- Closes a greasing window in the side skirt of an indoor transfer cart. It is opened by hand, without tools, and must not hang on its screw alone.
- Datum: the window's centre, on the skirt's outer face. The window is 110 x 110; the skirt is 5 mm steel.
- In the skirt: an M8 weld nut 78 below the datum, and two plain 6.6 mm holes 65 above it, 55 to each side.
- A hand knob with an M8 stud, 26 long, goes into the nut.
- Room: 140 to each side, 140 below and 170 above. Without its knob it may stand out 15, to the deck's edge.
- Other trolleys bump into it.
- 240 a year.

One screw and two plain holes suggest the fixing: two short dowels in the cover's back drop into the skirt's holes and carry the weight, and the knob only clamps. For 6 mm dowels of 12 length, 5 mm stand out, as deep as the skirt is thick, and 7 mm are pressed in.

That sets the thickness. A reamed hole 7 deep, with its drill point, reaches just over 9 mm, so a 12 mm plate keeps a closed front. It also shrugs off bumps and stays within the 15 mm allowed. A folded thin cover would need welded pins.

The plate is 160 x 205. It laps the window by 25 mm at the sides and 27 above, and runs down past the knob's 9 mm hole. The upper corners have a radius of 20, the lower ones 6. It is laser-cut from S235; the dowel holes are drilled and reamed from the back, and the plate is tumbled and painted.

The part in build123d (millimetres):

```python
"""Inspection cover. z = 0 is its back; x = y = 0 is the middle of its lower edge, 123 below the window's centre. COVER_Z and KNOB_Z are heights above the floor."""

import math
from build123d import *

COVER_W, COVER_H, COVER_T, COVER_Z = 160, 205, 12, 70
COVER_PINS = [(-55, 188), (55, 188)]  # from the middle of its lower edge
COVER_PIN_D = 6
COVER_PIN_DEEP = 7
KNOB_Z = 115
TIGHT = 0.02
CLEAR = {3: 3.2, 5: 5.5, 6: 6.6, 8: 9, 10: 11, 12: 13.5, 16: 18}  # ISO 273, but for M16, which has 17.5 there


def outline(corners):
    """A flat shape through corners (x, y) or (x, y, radius)."""
    with BuildSketch() as shape:
        Polygon(*[corner[:2] for corner in corners], align=None)
        for x, y, radius in (corner for corner in corners if len(corner) == 3):
            fillet(shape.vertices().sort_by_distance((x, y, 0))[0], radius)
    return shape.sketch


def mirrored(corners):
    """The corners of a right half, and then those of the left."""
    return [*corners, *[(-x, *rest) for x, *rest in reversed(corners)]]


def contour(steps):
    """(radius, z) along a turned surface given as (diameter, z) or (diameter, z, chamfer); a chamfer at either end breaks the edge to that end's face."""
    points = []
    for k, (d, z, *edge) in enumerate(steps):
        if not edge:
            points.append((d / 2, z))
            continue
        size = edge[0]  # at an end, + breaks an outside edge and - the mouth of a bore
        before = (steps[k - 1][0] / 2, steps[k - 1][1]) if k else (d / 2 - size, z)
        after = (steps[k + 1][0] / 2, steps[k + 1][1]) if k + 1 < len(steps) else (d / 2 - size, z)
        for r, h in (before, after):
            far = math.hypot(r - d / 2, h - z)
            points.append((d / 2 + (r - d / 2) * abs(size) / far, z + (h - z) * abs(size) / far))
    return points


def turned(outside, inside=None):
    """A piece turned about z; both surfaces are listed with z rising."""
    bore = contour(inside) if inside else [(0, outside[0][1]), (0, outside[-1][1])]
    with BuildPart() as piece:
        with BuildSketch(Plane.XZ):
            Polygon(*contour(outside), *reversed(bore), align=None)
        revolve(axis=Axis.Z)
    return piece.part


def holes(points, d):
    with Locations(*points):
        Hole(d / 2)


def blind_hole(d, depth, core, core_depth):
    """A tapped or reamed hole down from z = 0, with the drilled hole and its point below."""
    return turned([(0.01, -core_depth - 0.3 * core), (core, -core_depth), (core, -depth), (d, -depth), (d, 0)])


def pin_hole(d, depth):
    """Reamed for a pressed dowel."""
    return blind_hole(d - TIGHT, depth, d - 0.2, depth + 0.5)


with BuildPart() as cover:
    extrude(outline(mirrored([(COVER_W / 2, 0, 6), (COVER_W / 2, COVER_H, 20)])), COVER_T, dir=(0, 0, 1))
    holes([(0, KNOB_Z - COVER_Z)], CLEAR[8])
    with Locations(*[Location((x, y, 0), (180, 0, 0)) for x, y in COVER_PINS]):
        add(pin_hole(COVER_PIN_D, COVER_PIN_DEEP), mode=Mode.SUBTRACT)

result = cover.part
```
